- Cushions the small of the wearer's back against the metal waist plate of a powered suit.
- Datum: the middle of the plate's lower edge. The plate is flat, 246 mm wide, and 72 mm high at its ends; from there its upper edge slopes up to 98 mm over the middle 80 mm. Its lower corners have a radius of 14 mm.
- Four M6 button screws hold a belt behind the plate. Their heads, 10.5 mm across and 3.3 mm high, stand on the wearer's side, 41 mm up, at 70 and 100 mm to each side. They must stay reachable and must not be felt.
- The wearer leans on it for hours and sweats.
- 5 a year.

The screw heads set the thickness. In 10 mm of foam, a 3.3 mm head leaves 6.7 mm before the wearer could feel it.

Each head gets a 12 mm hole right through the pad. That is 1.5 mm wider than the head, so the belt can be unscrewed with the pad in place.

The pad is as wide as the plate, 246 mm, and has the same 14 mm corners, so it covers the plate's lower edge and corners. It follows the plate's outline to the top, 72 mm high at the ends and 98 mm in the middle, which leaves at least 30 mm of foam above the holes. A plain strip 58 mm high would clear the holes too, by 11 mm, but 14 mm of metal at the ends and 40 mm in the middle, with the plate's upper edge, would be left without foam where the wearer leans.

Closed-cell EVA foam suits the job, since it can be wiped clean, and its cut edges and holes soak up no sweat. Neoprene would not do: it gives off hydrogen chloride under the laser. The outline and the four holes are laser-cut from flat sheet in one go, without a cutting die, and the pad is glued to the plate.

The part in FreeCAD (millimetres):

```python
"""Waist pad.

x runs from the plate's middle, and z from the floor under the suit: the plate's lower edge is at z = 906.
The wearer leans on the face at y = 0; the face at y = 10 is glued to the plate.
"""

import FreeCAD as App
import Part
from FreeCAD import Vector

BELT_Z = 947
BELT_SCREWS = [(x, BELT_Z) for x in (-100, -70, 70, 100)]
WAIST_HALF = 123
WAIST_LOW = 906
WAIST_HIGH = 978  # the plate's upper edge at its ends
WAIST_TOP = 1004  # and over its middle
TOP_HALF = 40  # half the width of that middle
WAIST_PAD = 10


def both(half):
    """An outline from its half at +u."""
    return list(half) + [(-u, v, r) for u, v, r in half[::-1]]


nodes = both([(WAIST_HALF, WAIST_LOW, 14), (WAIST_HALF, WAIST_HIGH, 6), (TOP_HALF, WAIST_TOP, 14)])  # the plate's outline
points = [Vector(u, 0, v) for u, v, r in nodes]
pad = Part.Face(Part.makePolygon(points + points[:1])).extrude(Vector(0, WAIST_PAD, 0))
for u, v, r in nodes:
    corner = Vector(u, WAIST_PAD / 2, v)
    pad = pad.makeFillet(r, [e for e in pad.Edges if e.CenterOfMass.distanceToPoint(corner) < 1e-4])

pad = pad.cut([Part.makeCylinder(12 / 2, WAIST_PAD, Vector(x, 0, z), Vector(0, 1, 0)) for x, z in BELT_SCREWS])

result = pad
Part.show(result)
```
